Four of these hold the transformer of a wall-mounted voltage stabiliser: one in front of and one behind each upright yoke. They press the yoke's strips together and stand on the case's base. One design must serve all four places. Sizes are in mm from the middle of the yoke's face, which is 50 wide.
- Two M6 bolts, in insulating sleeves 8 across, pass 45 above and below.
- The base lies 98 below. An M5 screw comes up through it, 15 out from the yoke's face.
- At the rear, an M6 screw 80 above ties the clamp to the case. Allow 2 in height and 1.2 across, each way.
- In front, a press-in post for a terminal board needs a 7.1 hole in the middle. One clamp also takes an M4 earth screw, 13 left and 78 up, and an earth lead tied over its top edge.
- Room: 25 to each side, 102 upward, 30 out from the yoke.
- A hard set-down puts 780 N on the transformer, 195 N on each clamp.
- Dry indoor air; 12,000 a year.

At 12,000 a year one angle for all four places pays for a progressive die, so every clamp has every hole, used or not. It is 2.5 mm DC01, zinc plated against rust and to keep its earth contacts bare metal.

The upright is 44 wide and 198 high, and a 24 mm foot turns away from the yoke. If the foot bears only at its screw, 195 N acts 13.75 mm from the middle of the upright. At the lower bolt hole that makes 195 x 13.75 / ((44 - 8.5) x 2.5² / 6) = 73 MPa. DC01 may yield from about 140.

- The bolt holes are 8.5, so the 8 mm sleeves can reach into the sheet and keep the bolts' shanks off the holes' edges.
- The upper slot is 10 high and 8.5 wide. Round an M6 screw that gives 2 up or down and 1.25 across.
- The foot's 6.4 hole takes a press-in M5 nut, so the screw is driven from below alone.
- A slot of 16 x 4 near the top takes the cable tie.

The part in build123d (millimetres):

```python
"""Core clamp. Presses a yoke and stands on the base; its top takes the earth leads in front, and the stay behind. Origin: middle of the yoke's face."""

from build123d import *

CLINCH = {3: (4.2, 6.3, 1.5), 4: (5.4, 7.9, 2), 5: (6.4, 8.7, 2), 6: (8.7, 11, 4)}  # shank, body, height
STANDOFF_D = {3: 4.2, 4: 7.1}
PLATE = 2
FOOT_H = 4
FLOOR = FOOT_H + PLATE
CORNER_R = 3
CORE_Z = 104
LIMB = 50
WINDOW_H = 40
LIMB_PITCH = WINDOW_H + LIMB
CLAMP_W, CLAMP_T, CLAMP_TOP, CLAMP_FOOT, CLAMP_BOLT = 44, 2.5, 100, 24, 15
CORE_HOLE = 8.5
TIE_SLOT, TIE_Z, CLAMP_EARTH = (16, 4), 92, (-13, 78)
STAY_SLOT = (10, 8.5)
STAY_Z = 184
CUT = Mode.SUBTRACT


def folded(points, t, r=None):
    """The section of a sheet t thick, bent at inside radius r, about its middle line."""
    with BuildSketch() as section:
        with BuildLine():
            FilletPolyline(*points, radius=(r or t) + t / 2)
        trace(line_width=t)
    return section.sketch


def free_corners(strip, t):
    """The edges through the thickness at both ends of a folded strip."""
    return strip.edges().filter_by(lambda edge: abs(edge.length - t) < 1e-4)


foot = FLOOR - CORE_Z + CLAMP_T / 2
with BuildPart() as clamp:
    angle = folded([(-CLAMP_T / 2, CLAMP_TOP), (-CLAMP_T / 2, foot), (-CLAMP_FOOT, foot)], CLAMP_T)
    extrude(Plane.YZ * angle, amount=CLAMP_W / 2, both=True)
    fillet(free_corners(clamp, CLAMP_T), CORNER_R)
    with BuildSketch(Plane.XZ):
        Circle(STANDOFF_D[4] / 2)
        with GridLocations(0, LIMB_PITCH, 1, 2):
            Circle(CORE_HOLE / 2)
        with Locations((0, STAY_Z - CORE_Z)):
            SlotOverall(*STAY_SLOT, rotation=90)
        with Locations(CLAMP_EARTH):
            Circle(CLINCH[4][0] / 2)
        with Locations((0, TIE_Z)):
            SlotOverall(*TIE_SLOT)
    extrude(amount=CLAMP_T, mode=CUT)
    with Locations((0, -CLAMP_BOLT, foot)):
        Cylinder(CLINCH[5][0] / 2, CLAMP_T, mode=CUT)

result = clamp.part
```
